Dust and splashes (IP54) must stay out of a crawler whose lid is lowered over an open tray. You design the seal. Y = 0 is the middle of the lid's length, and Z counts up from the ground.

The lid's inner faces are at Y = ±81 and Z = 71.5, with 6 mm inside radii; its lower edges are at Z = 17. The tray lies 2 mm inside it everywhere. Its side walls are 3 mm thick, with outer faces at X = ±50. At the ends a bar between the walls gives a flat face from Z = 17 to 25.4, and above that it slopes back 1.8 mm to its top at 28.5.

The lid can sit 0.3 mm off either way along Y. Four sleeves of 5.4 mm cross the gap at X = ±37, Z = 23, two at each end. Two nuts of 6.3 mm stand on the lid's rear face at X = ±13.5, Z = 25.5. The lid comes off for repairs and goes back on. Quantity: 60 a year.

The gap is 2 mm and can vary by 0.3 at the ends, so the seal needs to be soft. Closed-cell foam of 3 mm is squeezed by 33%, and by 23 to 43% over that play. A thinner sheet of 2 mm would leak at the wide end.

It is a single frame, cut flat by laser and stuck inside the lid, where it follows the 6 mm radii. The strips along the sides are 8 mm wide, so a 3 mm wall edge lands on them with 5 mm to spare on the inside. At the ends the foam fills the width from the lid's edge up to Z = 28.5 and bears on the bars.

Each time the lid goes on, the foam at the ends slides down the bars and the walls' edges, squeezed by 1 mm. Bare foam would drag there and peel off. The sheet therefore has a slip film on the face toward the tray, which rides up the bars' slopes and the walls' rounded corners. The film comes bonded to the sheet, within its 3 mm, and is cut with it.

The sleeves get holes with 0.3 mm of room all round. The nuts get upright slots 7 mm wide, and the same slots at the front let the frame go in either way round.

The frame's only joint, 0.2 mm wide, is on top. There the lid presses straight down and nothing rubs, and the squeezed foam closes it.

CAD program (OpenSCAD, mm):

```openscad
// Cover gasket. A foam frame inside the cover; it bears on the edges of the side walls and on the end bars. y = 0 is the cover's middle.

$fn = 96;
eps = 0.01;

COVER_T = 1.5;
COVER_R = 6;
REAR = -88;
FRONT = 77;
DECK = 73;
COVER_EDGE = 17;
COVER_SCREW_X = 37;
COVER_SCREW_Z = 23;
SPACER_D = 5.4;
TRAY_W = 100;
CLEARANCE = 11;
FOAM_T = 3;  // with the slip film on its face toward the tray
FOAM_W = 8;
FOAM_JOINT = 0.2;  // on top, where nothing rubs; the squeezed foam shuts it
NOTCH_W = 7;
WALL_X = TRAY_W / 2;
INNER_REAR = REAR + COVER_T;
INNER_FRONT = FRONT - COVER_T;
CEILING = DECK - COVER_T;
BAR_H = 17.5;
BAR_TOP = CLEARANCE + BAR_H;
BREAK = 0.3;
SOCKET_Z = 39;
SOCKET_SCREWS = 27;
COVER_SCREWS = [for (side = [1, -1]) [side * COVER_SCREW_X, COVER_SCREW_Z]];
NOTCHES = [for (side = [1, -1]) [side * SOCKET_SCREWS / 2, SOCKET_Z - SOCKET_SCREWS / 2 + NOTCH_W / 2]];  // room for the two nuts on the lid's rear face

end = (INNER_FRONT - INNER_REAR) / 2;

module rounded_rectangle(w, h, r) {
    offset(r = r) square([w - 2 * r, h - 2 * r], center = true);
}

// Section of a folded U: the web's outer face at base, the legs' edges at ends.
module channel(left, right, base, ends, t, r) {
    w = right - left;
    h = base - ends;
    translate([(left + right) / 2, ends])
        intersection() {
            difference() {
                rounded_rectangle(w, 2 * h, r + t);
                rounded_rectangle(w - 2 * t, 2 * (h - t), r);
            }
            translate([-w, 0]) square([2 * w, 2 * h]);
        }
}

module slot(length, d) {
    hull()
        for (side = [1, -1])
            translate([0, side * length / 2]) circle(d = d);
}

difference() {
    rotate([90, 0, 90])
        linear_extrude(height = 2 * WALL_X, center = true)
            channel(-end, end, CEILING, COVER_EDGE, FOAM_T, COVER_R - FOAM_T);

    rotate([90, 0, 0])
        linear_extrude(height = 2 * (end + eps), center = true) {
            translate([0, BAR_TOP + DECK / 2])
                square([TRAY_W - 2 * FOAM_W, DECK], center = true);
            for (p = COVER_SCREWS)
                translate(p) circle(r = SPACER_D / 2 + BREAK);
            for (p = NOTCHES)
                translate(p) slot(NOTCH_W, NOTCH_W);
        }

    translate([-WALL_X, 0, CEILING])
        cube([3 * FOAM_W, FOAM_JOINT, 3 * FOAM_T], center = true);
}
```
